In a small battery pack, a circuit board stands 0.7 mm in front of two stacked pouch cells. Something must fill that gap, hold the board to the cells and keep them from hammering on it when the drone lands hard or its parcel is dropped.

Take the middle of the cells' end face as datum, x across and y up. The face is 25 mm wide and 19 mm high. The board covers x = ±12.3 and reaches past the cells at the top. The case's side walls are at about x = ±12.75. Four flat tabs run from the cells to the board at x = ±7.5, y = ±4.75; each needs a free way of about 4.5 × 1 mm. The cells weigh 30 g each and get warm in use. It must not conduct. One goes into each pack, 60,000 a year.

A soft flat filler between two flat faces is a job for self-adhesive foam sheet, cut on a steel-rule die. Foam insulates, and with adhesive on both sides it also holds the board, so no clip or screw is needed.

The sheet is 1 mm thick in a 0.7 mm gap. The 30% squeeze keeps it in touch with both faces when sizes vary, and leaves it some travel to soften a blow.

It measures 24.8 × 19 mm, which covers nearly the whole end of both cells and spreads their push over the board. About 0.35 mm stays free at each side wall. The corners have a 1.5 mm radius.

Four slots, 5 × 1.5 mm, let the tabs through with room to spare, so the foam does not press on them. The pattern is the same both ways up and from both sides, so it cannot be fitted wrongly.

CAD program (FreeCAD, mm):

```python
"""Cell cushion."""

import FreeCAD as App
import Part
from FreeCAD import Vector

PACK_X = 13.9
CELL_SIZE = (25, 60, 9.5)
CELL_TAB = (7.5, 5, 1.5)
CUSHION = (2 * PACK_X - 3, 2 * CELL_SIZE[2], 1)  # squeezed by 30%
PAD_R = 1.5


def pad(width, length, thickness):
    piece = Part.makeBox(width, length, thickness, Vector(-width / 2, -length / 2, 0))
    corners = [e for e in piece.Edges if e.BoundBox.ZLength > thickness / 2]
    return piece.makeFillet(PAD_R, corners)


def slot(length, width, thickness):
    r = width / 2
    x = length / 2 - r
    wire = Part.Wire([
        Part.LineSegment(Vector(-x, -r, 0), Vector(x, -r, 0)).toShape(),
        Part.Arc(Vector(x, -r, 0), Vector(x + r, 0, 0), Vector(x, r, 0)).toShape(),
        Part.LineSegment(Vector(x, r, 0), Vector(-x, r, 0)).toShape(),
        Part.Arc(Vector(-x, r, 0), Vector(-x - r, 0, 0), Vector(-x, -r, 0)).toShape(),
    ])
    return Part.Face(wire).extrude(Vector(0, 0, thickness))


def tab_slots():
    return twins([(CELL_TAB[0], way * CELL_SIZE[2] / 2) for way in (1, -1)])


def twins(places):
    return [(side * x, y) for x, y in places for side in (1, -1)]


cushion = pad(*CUSHION)
tab_slot = slot(*CELL_TAB[1:], CUSHION[2])
cushion = cushion.cut([tab_slot.translated(Vector(x, y, 0)) for x, y in tab_slots()])

result = cushion
Part.show(result)
```
